We need a loose pin that the user moves by hand to set the vise's opening. It passes sideways through a wooden bar, 25 mm thick and 56 mm high, which has 10.5 mm holes 11 mm above and below its centre line. The bar runs through a 26 mm wide mortise in the middle of a leg. The leg's front face is 140 mm wide with 10 mm rounded corners, and the pin bears on it both sides of the mortise with 4.6 kN in all.

At the smallest setting there is only 12 mm between the leg and the jaw board in front of it, and the whole pin has to lie in that gap. Fingers must find it beside the leg. It shouldn't rust in an unheated shop or slip right through. Sixty a year, from a shop that can bend bar.

Everything must lie in a 12 mm gap, so the pin and its grip are one 10 mm bar bent in a single plane. A turned head big enough to grip would not fit.

The straight part reaches 62 mm past the bar's middle on the far side, right across the leg's flat face there. On the near side it runs 67 mm before the loop begins. The loop is 50 mm across and stands 17 to 22 mm out beyond the leg, where a finger can hook it. Its end turns back towards the wooden bar and stops the pin going further in.

Shear is 4,600 / 2 / 78.5 = 29 MPa, but bending across the mortise decides. Each side of the leg takes 2,300 N, spread over some 16 mm of oak, so its middle is 21 mm from the wooden bar's middle. Each half of the wooden bar presses 6 mm from there. That makes 2,300 × 15 / 98 = 350 MPa, just within S355's 355 MPa; cold-drawn bar this thin yields well above that. I use bright S355 bar with two bends, 190 and 30 degrees. The inside radius is 15 mm, one and a half diameters, so the bar doesn't crack. Zinc plating keeps off rust.

CAD program (CadQuery, mm):

```python
"""Guide pin, standing on its tip: z = 0 is the middle of the guide, the wooden bar that it passes through."""

import math

import cadquery as cq

EDGE = 1
PIN_D, PIN_OUT = 10, 62  # its tip, this far below the guide's middle
PIN_L, LOOP_R, LOOP_BENDS = 129, 20, [(190, 20), (30, 25)]  # its grip is a flat loop, whose end stops at the guide
d = PIN_D
edge = EDGE
below = PIN_OUT
above = PIN_L - PIN_OUT
radius = LOOP_R
bends = LOOP_BENDS

path = cq.Workplane("XZ").moveTo(0, -below).lineTo(0, above)
heading = 90
for angle, back in bends:
    chord = 2 * radius * math.sin(math.radians(angle / 2))
    toward = math.radians(heading - angle / 2)
    heading -= angle
    path = path.tangentArcPoint(
        (chord * math.cos(toward), chord * math.sin(toward))
    ).polarLine(back, heading)

bar = (
    cq.Workplane("XY", origin=(0, 0, -below))
    .circle(d / 2)
    .sweep(path.wire())
    .faces("%PLANE")
    .edges()
    .chamfer(edge)
)

result = bar
```
